A tilt joint is tightened by fingers, and this is what they turn. It drives an ISO 4017 M6 x 30 bolt, head 10 mm across flats and 4 mm high, which must turn with it and stay in it.

Datum is the outer face of a 12 mm steel washer on the bolt's axis. The part bears there, in a round recess of 15.1 mm. The far face of the nut is 19.6 mm behind the datum, and the bolt should end flush with it. Around the recess the housing stands up to 2.5 mm proud of the datum, and fingers need room behind the grip.

A hexagonal cover, 10.85 mm across flats and 3 mm thick, closes the front flush. It needs a ledge clear of the bolt's head, with a relief under each flat, 0.7 mm deep and 2.5 mm wide, for a moulding scar that stands up to 0.5 mm proud. Normal torque is 1 N·m, at worst 2. Black, indoors, 50,000 a year.

On a 35 mm long grip, thumb and finger press on the flanks about 11 mm either side of the axis, so 1 N·m needs 1 / 0.022 = 45 N from each. That is a firm pinch, but within an adult's strength, so I make it an oval of 35 x 17 mm with 56 small ribs. It is moulded in ABS, parted at the rim, with the ribs in the draw.

A 14.5 mm boss, 8.5 mm long, reaches the washer and leaves about 6 mm for fingertips behind the grip. The bolt's head must sit 30 − 19.6 = 10.4 mm from the datum to end flush with the nut, so the hexagon socket starts there. It is 10.15 mm across flats with a crush rib on each, 9.6 mm across the ribs, so the head presses in and stays.

The cover's ledge lies 3 mm below the front face and 1.6 mm above the bolt's head, with a notch under each flat. The underside is hollowed to 1.6 mm walls at both ends against sink marks, with a web from the boss to each end. In the middle of the long sides the boss runs into the wall, which is 3.4 mm thick beside the hexagon and 5.3 mm just below it, so a shallow sink may show there among the ribs.

The part in CadQuery (millimetres):

```python
"""Knob."""

import math

import cadquery as cq

DRAFT = 1
LEAST_DRAFT = 0.6
SNUG = 0.15
TIGHT, CRUSH_RIB_D = 0.4, 0.8  # a press fit is made by crush ribs
ROOT_FILLET = 0.6  # in hidden inside corners
GATE_ROOM = 0.7  # clear in front of a gate's scar, which stands up to 0.5 proud
PIVOT_D = 6.3
NUT_SEAT = 5.2
BOLT_L = 30
HEX_AF = 10
NUT_H = 5.2
KNOB_SEAT = 9.2
KNOB_L, KNOB_W, KNOB_END_R, KNOB_H, KNOB_WALL = 35, 17, 6, 10.5, 1.6
BOSS_D, BOSS_H = 14.5, 8.5
KNOB_RIBS, KNOB_RIB_D = 56, 1.1
CAP_AF = 11
CAP_H, CAP_NOTCH_W = 3, 2.5  # the cap sits on a ledge in the knob, above the bolt's head
KNOB_TOP = BOSS_H + KNOB_H
BOLT_SEAT = BOLT_L - KNOB_SEAT - NUT_SEAT - NUT_H  # the bolt ends flush with the nut

reach, rise = KNOB_L / 2 - KNOB_END_R, KNOB_W / 2 - KNOB_END_R
spread = (reach**2 + rise**2) / (2 * rise)  # between the centres of a side's arc and an end's arc
lean = math.asin(reach / spread)  # half the angle of a side's arc


def tapered_hexagon(z, flats, height):
    """A hexagon that widens upward from z by its draft, with a corner on the x axis."""
    top_flats = flats + 2 * height * math.tan(math.radians(LEAST_DRAFT))
    return (
        cq.Workplane(origin=(0, 0, z + height))
        .polygon(6, top_flats / math.cos(math.pi / 6))
        .extrude(-height, taper=LEAST_DRAFT)
    )


def knob_oval(inset=0):
    end_r = KNOB_END_R - inset
    x, y = (spread + end_r) * math.sin(lean), end_r * math.cos(lean)
    tip, side = KNOB_L / 2 - inset, KNOB_W / 2 - inset
    return (
        cq.Sketch()
        .arc((x, -y), (tip, 0.0), (x, y))
        .arc((0.0, side), (-x, y))
        .arc((-tip, 0.0), (-x, -y))
        .arc((0.0, -side), (x, -y))
        .assemble()
    )


def rib_points():
    """Evenly spaced points along the oval, with each tip midway between two of them."""
    side_r = spread + KNOB_END_R
    end_arc = KNOB_END_R * (math.pi / 2 - lean)
    quarter = end_arc + side_r * lean
    count = KNOB_RIBS // 4
    points = []
    for k in range(count):
        along = (k + 0.5) * quarter / count
        if along < end_arc:
            a = along / KNOB_END_R
            x, y = reach + KNOB_END_R * math.cos(a), KNOB_END_R * math.sin(a)
        else:
            a = (quarter - along) / side_r
            x, y = side_r * math.sin(a), KNOB_W / 2 - side_r * (1 - math.cos(a))
        points += [(x, y), (-x, y), (-x, -y), (x, -y)]
    return points


rim = cq.Workplane(origin=(0, 0, BOSS_H))
ledge = KNOB_TOP - CAP_H

ribs = rim.pushPoints(rib_points()).circle(KNOB_RIB_D / 2).extrude(KNOB_H - 0.5, taper=DRAFT)

# with a web from the boss to each end
hollow_h = KNOB_H - KNOB_WALL
web, flare = 0.7 * KNOB_WALL / 2, hollow_h * math.tan(math.radians(DRAFT))
webs = (
    cq.Workplane("YZ")
    .polyline(
        [
            (-web, BOSS_H),
            (web, BOSS_H),
            (web + flare, BOSS_H + hollow_h),
            (-web - flare, BOSS_H + hollow_h),
        ]
    )
    .close()
    .extrude(KNOB_L / 2, both=True)
)
hollow_ends = (
    knob_oval(KNOB_WALL)
    .circle(BOSS_D / 2, mode="s")
    .clean()
    .vertices(">Y or <Y")
    .fillet(ROOT_FILLET)
)
hollow = rim.placeSketch(hollow_ends).extrude(hollow_h, taper=DRAFT).cut(webs)

# a pocket with a crush rib on each flat
crush_ribs = (
    cq.Workplane(origin=(0, 0, BOLT_SEAT))
    .polarArray((HEX_AF - TIGHT + CRUSH_RIB_D) / 2, 30, 360, 6)
    .circle(CRUSH_RIB_D / 2)
    .extrude(KNOB_H, taper=LEAST_DRAFT)
)
pocket = tapered_hexagon(BOLT_SEAT, HEX_AF + SNUG, KNOB_H).cut(crush_ribs)

knob = (
    rim.placeSketch(knob_oval())
    .extrude(KNOB_H, taper=DRAFT)
    .faces(">Z")
    .edges()
    .fillet(0.4)
    .union(ribs)
    .cut(hollow)
    .union(cq.Workplane(obj=cq.Solid.makeCone(BOSS_D / 2 - 0.1, BOSS_D / 2, BOSS_H)))
    .cut(cq.Workplane(obj=cq.Solid.makeCone(PIVOT_D / 2 + 0.1, PIVOT_D / 2, BOLT_SEAT)))
    .cut(pocket)
    .cut(tapered_hexagon(ledge, CAP_AF, KNOB_H))
)

# a notch under each flat, for the cap's gate scar whichever way it goes in
notch = cq.Workplane(origin=(0, 0, ledge - GATE_ROOM)).rect(CAP_AF, CAP_NOTCH_W).extrude(GATE_ROOM)
for angle in (90, 210, 330):
    knob = knob.cut(notch.rotate((0, 0, 0), (0, 0, 1), angle))

result = knob
```
